Core of a 300 mm AGV wheel, with a rubber tread 20 mm thick poured round it. Distances run outboard from the gear case's face.

- Tread: from 3 to 135 mm. It must not creep on the rim.
- Fixed spindle flange: Ø138, ending at 20.
- Lip seal: outside Ø100, from 22.5 to 32.5.
- Two taper roller cups: outside Ø95, backs facing each other at 61 and 75, each 17.5 wide. The outer one goes in from outboard.
- Drive flange: Ø144, bolted on at 114 with eight M10 on Ø120, centred by a Ø94.83 spigot 3 mm long.

The wheel carries 15.6 kN, and 31.1 kN at worst, with 436 N·m of peak torque. The vehicle has a mass limit, so save weight where you can. Quantity: 200 a year.

A solid steel blank of Ø260 × 132 mm would weigh 55 kg, about half of it to be turned away. At 200 a year a sand casting in ductile iron suits better, with bores, faces and rim turned.

A pocket between hub and rim opens outboard only, so the pattern draws one way. It has 2° draft and 8 mm fillets, goes in to 38 mm, and saves about 13 kg. The rim keeps 14 mm at its outer edge.

The hub is Ø146, which leaves metal on both sides of the M10 threads. The cup seats are 94.95 mm, a 0.05 mm press, because the cups turn with the wheel. A Ø85 land, 14 mm wide, takes their backs. The outer seat runs on to the hub's face and centres the drive flange.

Inboard, a Ø144 recess clears the spindle's flange by 3 mm all round. Three grooves in the rim, 6 wide and 1.5 deep, key the tread sideways; its bond to the blasted and primed rim carries the torque.

CAD program (CadQuery, mm):

```python
"""Wheel core."""

import math
import cadquery as cq


def polar(radius, angle):
    return radius * math.cos(math.radians(angle)), radius * math.sin(math.radians(angle))


def circle_of(count, diameter, start=0):
    return [polar(diameter / 2, start + 360 * k / count) for k in range(count)]


PITCH = {2.5: 0.45, 3: 0.5, 4: 0.7, 5: 0.8, 6: 1, 8: 1.25, 10: 1.5, 12: 1.75}
TAP_DRILL = {2.5: 2.05, 3: 2.5, 4: 3.3, 5: 4.2, 6: 5, 8: 6.8, 10: 8.5, 12: 10.2}
EDGE, MOUTH = 0.5, 0.3  # lead-in on seats and edges; on tapped and reamed holes
CUP_GRIP = 0.05
B32012 = (60, 95, 23)
HUB_SEAL = (80, 100, 10)
TREAD_W = 132
CORE_D = 260
WHEEL_GAP = 3
SEAL_Z, INNER_CONE_Z, OUTER_CUP_Z = 22, 38, 75
WHEEL_OUT, CUP_SEAT_D = WHEEL_GAP + TREAD_W, B32012[1] - CUP_GRIP
RIM_FACE_D, RIM_STEP = 246, 1
RIM_GROOVES, RIM_GROOVE_W, RIM_GROOVE_DEPTH = [WHEEL_GAP + TREAD_W * k / 4 for k in (1, 2, 3)], 6, 1.5  # they key the tread
CORE_RECESS_D, CORE_BORE, HUB_D, HUB_FACE, RIM_D, WEB_Z, DRAFT, CORE_FILLET = 144, 85, 146, 114, 232, 38, 2, 8
FLANGE_SCREWS = circle_of(8, 120, 22.5)
M10_THREAD = 23


def chamfered(points):
    """Corner points (a, b) or (a, b, chamfer) of a closed outline, with the chamfers cut."""
    out = []
    for before, here, after in zip([points[-1], *points], points, [*points[1:], points[0]]):
        if len(here) == 2:
            out.append(here)
            continue
        for other in (before, after):
            step = here[2] / math.dist(here[:2], other[:2])
            out.append(tuple(h + (o - h) * step for h, o in zip(here[:2], other)))
    return out


def turned(*points):
    """Turned piece from the corners (diameter, z) or (diameter, z, chamfer) of its half section."""
    outline = chamfered([(p[0] / 2, *p[1:]) for p in points])
    return cq.Workplane("XZ").polyline(outline).close().revolve(360, (0, 0, 0), (0, 1, 0))


def cutter(*points):
    """What a tool takes out of a hole whose mouth is at z = 0, from corners (diameter, depth) going down."""
    return turned((0, 0), *[(d, -depth) for d, depth in points])


def drill_point(d, depth):
    return (d, depth), (0, depth + d / 2 / math.tan(math.radians(59)))


def drilled_depth(size, thread):
    return thread + 2 * PITCH[size]


def tapped(size, thread):
    return cutter((size + 2 * MOUTH, 0), (size, MOUTH), (size, thread), (TAP_DRILL[size], thread), *drill_point(TAP_DRILL[size], drilled_depth(size, thread)))


def holes(tool, points, z):
    return (
        cq.Workplane("XY", origin=(0, 0, z))
        .pushPoints(points)
        .eachpoint(lambda loc: tool.val().moved(loc), useLocalCoordinates=True)
    )


def core_pocket(top):
    """The cast recess between hub and rim, with its draft."""
    lean = math.tan(math.radians(DRAFT))
    corners = [
        (HUB_D / 2 + (HUB_FACE - WEB_Z) * lean, WEB_Z),
        (RIM_D / 2 - (WHEEL_OUT - WEB_Z) * lean, WEB_Z),
        (RIM_D / 2 + (top - WHEEL_OUT) * lean, top),
        (HUB_D / 2 - (top - HUB_FACE) * lean, top),
    ]
    pocket = cq.Sketch().polygon([*corners, corners[0]]).vertices("<Y").fillet(CORE_FILLET)
    return cq.Workplane("XZ").placeSketch(pocket).revolve(360, (0, 0, 0), (0, 1, 0))


def rim_grooves():
    return (
        cq.Workplane("XZ")
        .pushPoints([(CORE_D / 2, z) for z in RIM_GROOVES])
        .rect(2 * RIM_GROOVE_DEPTH, RIM_GROOVE_W)
        .revolve(360, (0, 0, 0), (0, 1, 0))
    )


cup, seal, face = CUP_SEAT_D, HUB_SEAL[1], WHEEL_GAP + RIM_STEP
seal_end, cup_back = SEAL_Z + HUB_SEAL[2] + EDGE, INNER_CONE_Z + B32012[2]
core = (
    turned((CORE_RECESS_D, face, 1), (RIM_FACE_D - 2 * RIM_STEP, face), (RIM_FACE_D, WHEEL_GAP), (CORE_D, WHEEL_GAP), (CORE_D, WHEEL_OUT), (RIM_D - 10, WHEEL_OUT), (RIM_D - 10, HUB_FACE),
           (cup, HUB_FACE, 1), (cup, OUTER_CUP_Z), (CORE_BORE, OUTER_CUP_Z), (CORE_BORE, cup_back), (cup, cup_back), (cup, seal_end, EDGE), (seal, seal_end), (seal, SEAL_Z, 1), (CORE_RECESS_D, SEAL_Z))
    .cut(core_pocket(WHEEL_OUT))
    .cut(rim_grooves())
    .cut(holes(tapped(10, M10_THREAD), FLANGE_SCREWS, HUB_FACE))
)

result = core
```
